A small motor turns at up to 11,000 rpm and stalls at 1.9 mN·m; this worm goes on its shaft and drives an acetal wheel at a 20:1 reduction. Take the motor's front face as datum. The shaft is 2 mm in diameter and ends 9 mm out; a boss 6.1 mm across stands 1.6 mm proud round it. The wheel has 20 teeth of module 0.5, 3 mm wide; its axis crosses 11.5 mm out, at 7.5 mm from the shaft's axis. Another gear runs 3.7 mm to one side of that axis, and its pinion blocks the way 17 mm out. The mesh is greased. 200,000 are needed a year, fitted at the factory.

One start gives 20:1 on 20 teeth. The centre distance leaves a pitch diameter of 2 × 7.5 − 10 = 5 mm, so the tips are 6 mm across and pass the gear at the side with 0.7 mm to spare.

I mould it in nylon, which runs well on acetal with grease and costs far less than a cut brass worm. The mould parts along the axis and a slide forms the bore.

The bore is 1.94 mm, 0.06 tight on the shaft, so no key or glue is needed. The mesh lies 2.5 mm beyond the shaft's end. A plain 4 mm hub, 4.5 mm long, therefore reaches back toward the motor and brings the grip to 6.5 mm, stopping 0.9 mm short of the boss. The 8.5 mm thread ends 15.5 mm out. Whether the press fit holds the thrust of a stalled start is to be tested.

The part in CadQuery (millimetres):

```python
"""Worm. Single start, right hand; a groove crosses +X at Z = 0. The hub lies below, toward the motor, whose front face is at Z = -7."""

from math import pi, radians, tan
import cadquery as cq

STEEL_TIGHT = 0.06
MODULE = 0.5
WORM_BACKLASH = 0.04
WORM_D, WORM_L, WORM_HUB_D, WORM_HUB_L, WORM_LEAD = 5, 8.5, 4, 4.5, pi * MODULE
MOTOR_SHAFT_D = 2

tip, root = WORM_D / 2 + MODULE, WORM_D / 2 - 1.25 * MODULE
gap = lambda r: WORM_LEAD / 4 + WORM_BACKLASH / 2 + (r - WORM_D / 2) * tan(radians(20))
thread = (
    cq.Workplane("XZ")
    .polyline([(root, -gap(root)), (tip + 0.1, -gap(tip + 0.1)), (tip + 0.1, gap(tip + 0.1)), (root, gap(root))])
    .close()
    .sweep(cq.Wire.makeHelix(WORM_LEAD, WORM_LEAD, WORM_D / 2), isFrenet=True)
)

worm = cq.Workplane("XY").circle(tip).extrude(WORM_L).rotate((0, 0, 0), (0, 0, 1), 45)
for turn in range(-1, int(WORM_L / WORM_LEAD) + 1):
    worm = worm.cut(thread.translate((0, 0, turn * WORM_LEAD)), clean=False)
worm = worm.union(cq.Workplane("XY").circle(WORM_HUB_D / 2).extrude(-WORM_HUB_L), clean=False)
bore = cq.Workplane("XY", origin=(0, 0, -WORM_HUB_L)).circle((MOTOR_SHAFT_D - STEEL_TIGHT) / 2).extrude(WORM_HUB_L + WORM_L)

result = worm.cut(bore, clean=False)
```
